This lever enlarges a piezo stack's stroke without friction or play: it must move a strut 106 µm for no more than 28 µm of stack travel, for billions of cycles from -10 to 70 °C. From the stack's axis and the height of the lever's seat, the 5 mm square stack ends at -2.7; the seat runs from 3.5 to 7 mm outward, with M2 threads 5.1 mm out and 2.3 mm to either side; a 5 mm spring presses down with 72 N at height 0.4, 5.4 mm inward; and the strut's 1 mm foot goes 6.55 mm inward and 3.45 mm to one side, left or right by corner, with its collar at 1.6. The lever may reach 8.7 mm inward, 7.3 mm up and 4.5 mm towards a locating key beside it, and 1,600 are needed a year.

Billions of cycles without play call for leaves instead of pins. Two leaves 0.35 mm thick and 9 mm wide stand 1.95 mm apart: one is the hinge, the other joins the stack's pad to the arm. The strut is 8.5 mm from the hinge, so the ratio is 4.4 and the stack travels 24 µm. Both leaves lie at one height, which keeps that ratio as the lever turns.

Each way the hinge bends 6.3 mrad, which is about 220 MPa over its 1 mm straight length. Over billions of cycles fatigue decides, not yield. Stainless 420, hardened to 46 HRC, has a tensile strength near 1,500 MPa and a fatigue limit near 700 MPa polished, or 450 MPa as milled: twice the hinge's stress. That margin must also cover the steady pull of 63 MPa that the spring puts on the hinge, and the cycles beyond the 10 million or so for which such limits are given.

The lever is milled from bar. Its 1.6 mm slots stay bridged until the last cuts, so the leaves don't take the cutting force. A 0.5 mm lip hooks behind the seat's inner edge and sets the reach. Two strut holes, one on each side, let one shape serve all corners. The spring stands in a seat 1.2 mm deep, and the stack in a 5.1 mm square nest.

CAD program (build123d, mm):

```python
"""Lever. Foot, arm, leg, nose and the stack's pad in one piece. Its middle plane is y = 0, and it fits all four corners.

The stack's axis is at x = 8.7 and the lever's seat at z = 44.2; inward is towards x = 0.
"""

from math import radians, tan
from build123d import *

WIDTH = 34
SEAM = 0.1  # gap between the covers, and between them and the body
COVER_WALL = 1.2
METRIC = {1.6: (0.35, 1.25, 1.8, 1.8), 2: (0.4, 1.6, 2.2, 2.2), 2.5: (0.45, 2.05, 2.7, 2.9), 4: (0.7, 3.3, 4.3, 4.4)}
LEAD_IN = 0.3  # chamfer on pilots and seats
STACK_W = 5
STACK_L = 36
STACK_X, STACK_Y, STACK_Z = 8.7, 5.6, 5.5
STACK_TOP = STACK_Z + STACK_L
NEST_W, NEST_H, NEST_RELIEF_XY = STACK_W + 0.1, 0.6, 2.05  # the square recess that takes each end of a stack
END_W = 6.4  # width of the lever's pad
LEAF_T, LEAF_L, SLOT_W, HINGE_Z = 0.35, 1, 1.6, 47.8  # both leaves lie at one height, so the lever's ratio stays as it turns
STACK_ARM = SLOT_W + LEAF_T  # from the hinge's leaf to the stack's
HINGE_X = STACK_X + STACK_ARM
STRUT_XY = 2.15  # from the product's middle to each strut, in x and in y
STRUT_HOLE = 1.1
SPRING_X = 3.3
SPRING_Z0 = 44.6
SPRING_SEAT_D = 5.2
SPRING_ROOM_D = 5.6
BODY_X = WIDTH / 2 - COVER_WALL - SEAM
POCKET_W = 7
WALL_X = STACK_X + POCKET_W / 2
LEVER_SEAT = 44.2
LEVER_W, LEVER_TOP, LEVER_CHAMFER = 9, 51.2, 0.5
HEEL_X, LIP_H = BODY_X - 0.1, 0.5
NOSE_X, NOSE_BOTTOM, NOSE_TOP, LEG_X = 0.3, LEVER_SEAT - LIP_H, 45.8, 4.9
LEAF_ROOM = LEAF_L + SLOT_W
LEVER_FOOT_TOP, LEVER_BACK_X = HINGE_Z - LEAF_ROOM / 2, HINGE_X + (LEAF_T + SLOT_W) / 2
SLOT_SPREAD, SLOT_KNEE_Z, SLOT_BEND, SLOT_SLOPE, SLOT_REACH = 0.5, 43.65, 1.3, 22, 3.9
LEVER_BOTTOM = STACK_TOP - NEST_H
LEVER_SCREW_X, LEVER_SCREW_Y, STRUT_MOUTH = 13.8, 2.3, 1.4


def across(y):
    """Sketch plane in x and z at that y; it looks to the front."""
    return Plane.XZ.offset(-y)


def rectangle(u0, u1, v0, v1):
    with BuildSketch() as sketch:
        Polygon((u0, v0), (u1, v0), (u1, v1), (u0, v1), align=None)
    return sketch.sketch


def facing(direction, *points):
    """Places for holes or screws whose heads look that way."""
    return [Plane(origin=point, z_dir=direction).location for point in points]


def nest_outline():
    """The recess for a stack's end, with its corners relieved."""
    with BuildSketch() as outline:
        Rectangle(NEST_W, NEST_W)
        with GridLocations(2 * NEST_RELIEF_XY, 2 * NEST_RELIEF_XY, 2, 2):
            Circle(SLOT_W / 2)
    return outline.sketch


def nest():
    """That recess with its lead-in; its mouth is at the origin, and it runs down."""
    with BuildPart() as recess:
        extrude(nest_outline(), -NEST_H)
        for depth in (0, LEAD_IN):
            with BuildSketch(Plane.XY.offset(-depth)):
                RectangleRounded(NEST_W + 2 * (LEAD_IN - depth), NEST_W + 2 * (LEAD_IN - depth), NEST_H - 0.1 - depth)
        loft()
    return recess.part


def slot_way(side):
    """The middle line of a slot beside the stack's leaf: down along the leaf, and out over the pad."""
    near, knee = STACK_ARM / 2, STACK_ARM / 2 + SLOT_SPREAD
    way = [(near, HINGE_Z + LEAF_L / 2), (near, HINGE_Z - LEAF_L / 2), (knee, SLOT_KNEE_Z), (SLOT_REACH, SLOT_KNEE_Z - (SLOT_REACH - knee) * tan(radians(SLOT_SLOPE)))]
    return [(STACK_X + side * u, z) for u, z in way]


def lever_slots():
    """The three cuts that leave the two leaves between them."""
    slots = []
    for side in (-1, 1):
        with BuildSketch() as slot:
            with BuildLine() as middle:
                FilletPolyline(*slot_way(side), radius=SLOT_BEND)
            SlotArc(middle.wire(), SLOT_W)
        slots.append(slot.sketch)
    with BuildSketch() as outer:
        with Locations((LEVER_BACK_X, HINGE_Z)):
            SlotOverall(LEAF_ROOM, SLOT_W, rotation=90)
    return [*slots, outer.sketch]


# One leaf is the hinge, and the other joins the pad to the arm.
with BuildPart() as lever:
    with BuildSketch(across(0)):
        add(rectangle(LEG_X, LEVER_BACK_X, NOSE_BOTTOM, LEVER_TOP))
        add(rectangle(NOSE_X, LEG_X, NOSE_BOTTOM, NOSE_TOP))
        add(rectangle(LEVER_BACK_X, HEEL_X, LEVER_SEAT, LEVER_FOOT_TOP))
        add(rectangle(LEVER_BACK_X, WALL_X, SLOT_KNEE_Z - LIP_H, LEVER_SEAT))
        add(rectangle(STACK_X - END_W / 2, STACK_X + END_W / 2, LEVER_BOTTOM, NOSE_BOTTOM))
        for slot in lever_slots():
            add(slot, mode=Mode.SUBTRACT)
    extrude(amount=LEVER_W / 2, both=True)
    chamfer(lever.edges().filter_by(Axis.Y).group_by(Axis.Z)[-1], LEVER_CHAMFER)
    with Locations(*facing((0, 0, -1), (STACK_X, 0, LEVER_BOTTOM))):
        add(nest(), mode=Mode.SUBTRACT)
    with Locations((SPRING_X, 0, LEVER_TOP)):
        CounterBoreHole(SPRING_SEAT_D / 2, SPRING_ROOM_D / 2, LEVER_TOP - NOSE_TOP, LEVER_TOP - SPRING_Z0)
    with Locations(*[(STRUT_XY, s * (STACK_Y - STRUT_XY), NOSE_TOP) for s in (-1, 1)]):
        CounterSinkHole(STRUT_HOLE / 2, STRUT_MOUTH / 2, counter_sink_angle=90)
    with Locations(*[(LEVER_SCREW_X, s * LEVER_SCREW_Y, LEVER_FOOT_TOP) for s in (-1, 1)]):
        Hole(METRIC[2][2] / 2)

result = lever.part
```
